A plastic lid closes the slanted end of a robot joint's round housing. Between the two lies this seal.

- The housing is a cylinder 115 mm across, cut off by a plane tilted 21° from square.
- Its wall at the cut is 3.4 mm thick on the low side and 2.4 on the high side.
- The lid has a lip round the housing, 115.8 across inside as seen along the joint's axis.
- With the lid on its stops, 2.0 mm remain between rim and lid.
- Only four M3 screws hold the lid, and it must not bow.
- IP54; opened for repairs. 12,000 a year.

A cylinder cut at 21° has an elliptical rim, longer by 1 / cos 21° = 1.071 one way. A round ring would have to be pulled into that shape and would creep off the narrow wall. I cut it as an ellipse: 123.8 x 115.6 mm outside and 116.8 x 109 inside.

It is foam, 3 mm thick, squeezed to 2, so a few small screws close it without bending the lid. At the rim the outline stays just inside the lid's lip, which also centres it. The cut edge stands square to the slope, though, so on the low side its top leans out by 2 x sin 21° = 0.7 mm, where the lip leaves 0.1. The lip presses the soft foam in by the other 0.6; tuck it in there as the lid goes on, so that it isn't pinched. The strip is 3.3 mm wide across the short axis. On the high side it overhangs the thin wall a little inward, where nothing is in its way.

It lies flat in the sheet, so a steel-rule die cuts it in one stroke.

The part in FreeCAD (millimetres):

```python
"""Large cap gasket."""

import math
import FreeCAD as App
import Part
from FreeCAD import Vector


class LARGE:
    r = 57.5
    rim_slope = 21


GASKET = 3


def tan(degrees):
    return math.tan(math.radians(degrees))


def ellipse(x_radius, y_radius):
    edge = Part.Ellipse(Vector(0, 0, 0), x_radius, y_radius).toShape()
    return Part.Face(Part.Wire([edge]))


j = LARGE

stretch = math.hypot(1, tan(j.rim_slope))
outer = ellipse((j.r + 0.3) * stretch, j.r + 0.3).extrude(Vector(0, 0, GASKET))
inner = ellipse((j.r - 3) * stretch, j.r - 3).extrude(Vector(0, 0, GASKET))
seal = outer.cut(inner)

result = seal
Part.show(result)
```
